Background: 60 kg of doner meat rests on a thin round plate, which slides sideways onto an upright spit. The plate needs a support fixed to the spit.

- Spit: 12 mm square bar. Its axis is the datum.
- Plate: 310 mm across and 3 mm thick, with its underside 38 mm above the spit's foot. A slot 12.5 mm wide runs from the spit to the rim, so the plate cannot carry itself.
- On the opposite side the plate has a short slot, 4.4 mm wide, whose inner end is centred 16 mm from the axis. A pin there must stop the plate from sliding off.
- The spit's socket, 36 mm across, ends 16 mm below the plate.
- Load 590 N, turning slowly.
- Hot fat; washed every night with the spit.
- 150 a year.

The slotted plate is weak next to the spit, so the support has to be wide. A disc of 120 mm carries it 60 mm out on every side. In the worst case each half of the load hangs on the disc's rim, on average 38 mm from the middle: 295 × 38 = 11 N m. A 5 mm disc has about 432 mm³ across its middle, through the square and the pin's hole, which gives 26 MPa. Its underside still clears the socket by 11 mm.

I laser-cut it from stainless 304. The square hole is 12.3 mm, so the disc slides along the bar to its height and is then welded all round on both faces. The fillet goes underneath, because the plate lies flat on the disc to within 0.25 mm of the bar. On top, a seam without filler, dressed flush, keeps fat out of the 0.15 mm gap.

A 4 mm hole, 16 mm from the axis, is drilled for a pressed-in grooved pin. The plate drops over this pin and must be lifted before it can slide off. Tumbling takes the burrs from edges that are washed by hand.

The model, in build123d:

```python
"""Spit collar."""

from build123d import *

SPIT = 12
COLLAR_D = 120
COLLAR_T = 5
PLATE_PIN_Y = -16
X, Y, Z = Vector(1, 0, 0), Vector(0, 1, 0), Vector(0, 0, 1)
CUT = Mode.SUBTRACT


def at(point, way=Z, across=None):
    """A place whose z points along way."""
    return Location(Plane(origin=point, z_dir=way, x_dir=across or (Y if abs(way.X) > 0.5 else X)))


def on(axis, level, u, v):
    """The point (u, v) of the plane across an axis: y and z across X, x and z across Y, x and y across Z."""
    return Vector(level, u, v) if axis.X else Vector(u, level, v) if axis.Y else Vector(u, v, level)


def block(x0, x1, y0, y1, z0, z1, mode=Mode.ADD):
    with Locations(((x0 + x1) / 2, (y0 + y1) / 2, (z0 + z1) / 2)):
        Box(abs(x1 - x0), abs(y1 - y0), abs(z1 - z0), mode=mode)


def rounds(d, axis, start, end, points=((0, 0),), mode=Mode.ADD):
    """Cylinders along an axis."""
    with Locations(*[at(on(axis, (start + end) / 2, *p), axis) for p in points]):
        Cylinder(d / 2, abs(end - start), mode=mode)


def holes(d, axis, start, end, points=((0, 0),)):
    rounds(d, axis, start, end, points, CUT)


with BuildPart() as collar:
    rounds(COLLAR_D, Z, -COLLAR_T, 0)
    block(-SPIT / 2 - 0.15, SPIT / 2 + 0.15, -SPIT / 2 - 0.15, SPIT / 2 + 0.15, -COLLAR_T, 0, CUT)
    holes(4, Z, -COLLAR_T, 0, [(0, PLATE_PIN_Y)])

result = collar.part
```
